- Holds motor and rotor bearings in a hip drive, and leads about 6 W of heat to the housing.
- Datum: hip axis; Z outward from the drum's body side.
- Housing: 78.8 bore from Z 7.5 to a shoulder at 9.5; M2 threads at radius 37 (20°, then every 90°); 2 mm dowel at radius 37.3, 162°. Cover screws pass at radius 37.8, every 90° from 0°.
- Stator: bore 44, Z 11.5 to 20.5, coils from Z 10, key 2.4 wide at 0°; 2.7 N m peak.
- Two rotor bearings, 19 outside, Z 12 to 22.
- Circuit board: face at Z 4.9, holes at radius 26 (30°, 150°, 270°). Three motor wires pass at radius 27 (183°, 240°, 303°).
- Sensor post: 4.4 wide, radius 31 to 38 at 66°; its leads pass at radius 28.
- A cover's O-ring seals at Z 7.5, radius 31 to 33.5.
- 16,000 a year.

Heat and alignment decide this part. Die-cast A380 conducts well and forms the web and both tubes in one shot. Rim, stator seat and bearing seat are then turned, because the rotor has to run true to the stator across a narrow air gap.

The web is 1.5 mm thick and ends at Z 9, 1 mm short of the coils. The rim is 2 mm thick and fills the housing's recess; the web's back gives the O-ring a flat face. The outer tube takes the stator, with a slot for its key, which sees 2.7 / 0.022 = 123 N. The inner tube holds both bearings in a 19.02 mm bore, sized for retaining compound.

Three bosses, 2.6 mm high, carry the circuit board. The dowel hole fixes the angle and takes at most 2.7 / 0.0373 = 72 N. Notches clear the cover's screws, and openings pass the motor wires and sensor leads.

The part in build123d (millimetres):

```python
"""Stator carrier."""

import math
from functools import cache
from build123d import *

CAST_DRAFT = 1.5
CORE_DRAFT = 3
LEAD_IN = 0.4
SMALL_SEAT_FIT = 0.02
DRUM_Z0 = 7.5
COVER_SCREW_R, PLATE_SCREW_R, PLATE_SCREW_AT, PLATE_R, PLATE_Z = 37.8, 37, 20, 39.4, 9.5
DRIVER_Z = 3.9
DRIVER_T = 1
DRIVER_SCREW_R = 26
DRIVER_SCREWS_AT = (30, 150, 270)
PHASE_R = 27
PHASES_AT = (183, 240, 303)
HALL_AT = 66
HALL_R = 36.5
HALL_IN = 28
MAST_W = 4.4
MAST_T = 2.7
MAST_TOE = 31
PLATE_DOWEL_AT, STATOR_KEY_AT, STATOR_KEY_W = 162, 0, 2.4  # they clock the stator carrier and the stator
STATOR_BORE = 44
STACK_Z = 11.5
STACK = 9
ROTOR_R = 34.5
SMALL_OD = 19
SMALL_B = 5
SMALL_Z = 12
CUT = Mode.SUBTRACT


def polar(r, degrees, centre=(0, 0)):
    return centre[0] + r * math.cos(math.radians(degrees)), centre[1] + r * math.sin(math.radians(degrees))


def shape(points, z=0, on=Plane.XY):
    """A flat face through the corners (x, y) or (x, y, radius), at the height z over a plane."""
    if sum(a[0] * b[1] - a[1] * b[0] for a, b in zip(points, [*points[1:], points[0]])) < 0:
        points = points[::-1]
    spots, runs = [Vector(p[0], p[1], z) for p in points], []
    for i, (p, here) in enumerate(zip(points, spots)):
        back, ahead = (spots[i - 1] - here).normalized(), (spots[(i + 1) % len(spots)] - here).normalized()
        r, half = p[2] if len(p) > 2 else 0, math.radians(back.get_angle(ahead)) / 2
        leg = r / math.tan(half)
        runs.append((here + back * leg, here + (back + ahead).normalized() * (r / math.sin(half) - r), here + ahead * leg) if r else (here,))
    edges = []
    for run, following in zip(runs, runs[1:] + runs[:1]):
        if len(run) == 3:
            edges.append(Edge.make_three_point_arc(*run))
        if (run[-1] - following[0]).length > 1e-6:
            edges.append(Edge.make_line(run[-1], following[0]))
    return on * Face(Wire(edges))


def field(x0, x1, y0, y1, r=0, z=0, on=Plane.XY):
    return shape([(x0, y0, r), (x1, y0, r), (x1, y1, r), (x0, y1, r)], z, on)


def rect(w, h, r=0, at=(0, 0), z=0, on=Plane.XY):
    return field(at[0] - w / 2, at[0] + w / 2, at[1] - h / 2, at[1] + h / 2, r, z, on)


def disc(d, at=(0, 0), z=0, on=Plane.XY):
    return Face(Wire.make_circle(d / 2, Plane(on.from_local_coords((*at, z)), on.x_dir, on.z_dir)))


def profile(*points):
    """Half a section (radius, z), to be revolved about Z."""
    return shape(points, on=Plane.XZ)


def on_circle(r, angles):
    return [polar(r, a) for a in angles]


QUARTERS = (0, 90, 180, 270)
PLATE_SCREWS = on_circle(PLATE_SCREW_R, [a + PLATE_SCREW_AT for a in QUARTERS])
DRIVER_SCREWS = on_circle(DRIVER_SCREW_R, DRIVER_SCREWS_AT)
PLATE_DOWEL = polar(PLATE_SCREW_R + 0.3, PLATE_DOWEL_AT)
PLATE_DOWEL_D = 2
MAST_OUT = HALL_R + MAST_T / 2 + 0.05
CARRIER_WEB = PLATE_Z - 0.5


@cache
def stator_carrier_casting():
    tube, seat, top, stock, web = STATOR_BORE / 2, SMALL_OD / 2, SMALL_Z + 2 * SMALL_B, 0.4, CARRIER_WEB
    with BuildPart() as carrier:
        revolve(profile((8.8, DRUM_Z0), (PLATE_R + stock, DRUM_Z0), (PLATE_R + stock, PLATE_Z - stock - LEAD_IN), (PLATE_R - LEAD_IN, PLATE_Z),
                        (ROTOR_R, PLATE_Z), (ROTOR_R - 1, web), (tube + 1.3, web, 0.8), (tube + 1.2, STACK_Z + stock), (tube + stock + 0.1, STACK_Z + stock),
                        (tube + stock - 0.1, STACK_Z + STACK), (tube - 1.4, STACK_Z + STACK), (tube - 1.95, web, 0.8), (seat + 2.3, web, 0.8), (seat + 1.7, top),
                        (seat - 0.25, top), (seat - 0.6, SMALL_Z + stock), (8.55, SMALL_Z + stock)))
        extrude([-disc(5, at, DRUM_Z0) for at in DRIVER_SCREWS], DRUM_Z0 - DRIVER_Z - DRIVER_T, taper=CORE_DRAFT)
        for a in QUARTERS:
            extrude(Rot(0, 0, a) * field(COVER_SCREW_R - 1.6, 43, -1.6, 1.6, 1.5, DRUM_Z0), 2, mode=CUT)
        extrude([disc(3, at, DRUM_Z0) for at in on_circle(PHASE_R, PHASES_AT)], 2, mode=CUT)
        extrude(Rot(0, 0, HALL_AT) * rect(4, 7.5, 1, (HALL_IN, 0), DRUM_Z0), 2, mode=CUT)  # the sensors' plugs pass here
        extrude(Rot(0, 0, HALL_AT) * field(MAST_TOE, MAST_OUT + 0.1, -MAST_W / 2 - 0.1, MAST_W / 2 + 0.1, z=web), 1, taper=-CORE_DRAFT, mode=CUT)  # the mast's seat
        extrude(Rot(0, 0, STATOR_KEY_AT) * rect(5, STATOR_KEY_W + 0.1, 0, (tube - 0.5, 0), STACK_Z - 0.5), STACK + 1, taper=-CAST_DRAFT, mode=CUT)
    return carrier.part


tube, seat, top = STATOR_BORE / 2 - 0.02, (SMALL_OD + SMALL_SEAT_FIT) / 2, SMALL_Z + 2 * SMALL_B
with BuildPart() as carrier:
    add(stator_carrier_casting())
    revolve(profile((PLATE_R - 0.02, 0), (45, 0), (45, 12), (PLATE_R - 0.02, 12)), mode=CUT)
    revolve(profile((tube, STACK_Z), (25, STACK_Z), (25, top), (tube - 0.3, top), (tube - 0.3, STACK_Z + STACK), (tube, STACK_Z + STACK - 0.3)), mode=CUT)
    revolve(profile((0, SMALL_Z), (seat, SMALL_Z), (seat, top - 0.3), (seat + 0.3, top), (0, top)), mode=CUT)
    extrude([disc(2.4, at) for at in PLATE_SCREWS] + [disc(2, at) for at in DRIVER_SCREWS] + [disc(PLATE_DOWEL_D + 0.1, PLATE_DOWEL)], PLATE_Z, mode=CUT)

result = carrier.part
```
